Two discs per sprocket, one on each face, keep a track belt's lugs in line. With two sprockets a robot that makes 120 a year.

The toothed disc between them is 10 mm thick and 64 mm across, with 14 gaps that are 7 mm wide and go in to a radius of 24 mm. The lugs are 8 mm wide across the belt, 6 mm long along it and 5 mm high, and the belt lies on the 64 mm diameter. Outboard, the hub's flange leaves 5 mm for the disc and centres it on a 29 mm pilot. Four M4 bolts at 45° to one gap, on a 39 mm circle, hold the pack. Inboard, a fixed 27 mm housing passes through the bore.

Soil that gets into the gaps must find a way out sideways, yet no stretch of belt may lose its guidance. Expect mud, water and crop spray.

The soil needs openings and the lugs need walls, so I open only every other gap. Seven radial ports, 8 mm wide, run from the rim in to a radius of 24 mm, the floor of the gaps. Seven is odd, so the same disc turned by half a turn on the far face is open at the other seven gaps. Every gap then has one wall and one way out, and a lug that enters pushes its soil through the port. One shape serves both faces.

The disc is flat and 5 mm thick, so I laser-cut it from acetal sheet with no tool to pay for. Its 64 mm diameter matches the toothed disc and gives the belt 5 mm more to lie on at each side. Between ports about 20 mm of rim remains.

The bore is 29.2 mm, to sit on the 29 mm pilot and clear the housing. The 4.5 mm bolt holes keep more than 2.5 mm of material to the nearest port.

The model, in build123d:

```python
"""Guide disc. It is open at every other tooth gap, and the second disc is turned by half a turn: so each lug is guided on one side and pushes the soil out at the other."""

from math import cos, radians, sin
from build123d import *

CUT = Mode.SUBTRACT
clear = {2: 2.4, 3: 3.4, 4: 4.5, 5: 5.5, 8: 8.4}  # clearance holes
sprocket_d = 64
sprocket_teeth = 14
sprocket_root_d = 48
disc_t, mud_port_w = 5, 8
hub_pilot_d = 29
hub_pcd = 39
hub_bolts = [(hub_pcd / 2 * cos(radians(a)), hub_pcd / 2 * sin(radians(a))) for a in (45, 135, 225, 315)]
disc_bore = hub_pilot_d + 0.2

with BuildPart() as disc:
    with BuildSketch():
        Circle(sprocket_d / 2)
        with PolarLocations((sprocket_root_d + mud_port_w) / 2 + 5, sprocket_teeth // 2):
            SlotCenterToCenter(10, mud_port_w, mode=CUT)
        Circle(disc_bore / 2, mode=CUT)
        with Locations(hub_bolts):
            Circle(clear[4] / 2, mode=CUT)
    extrude(amount=disc_t)

result = disc.part
```
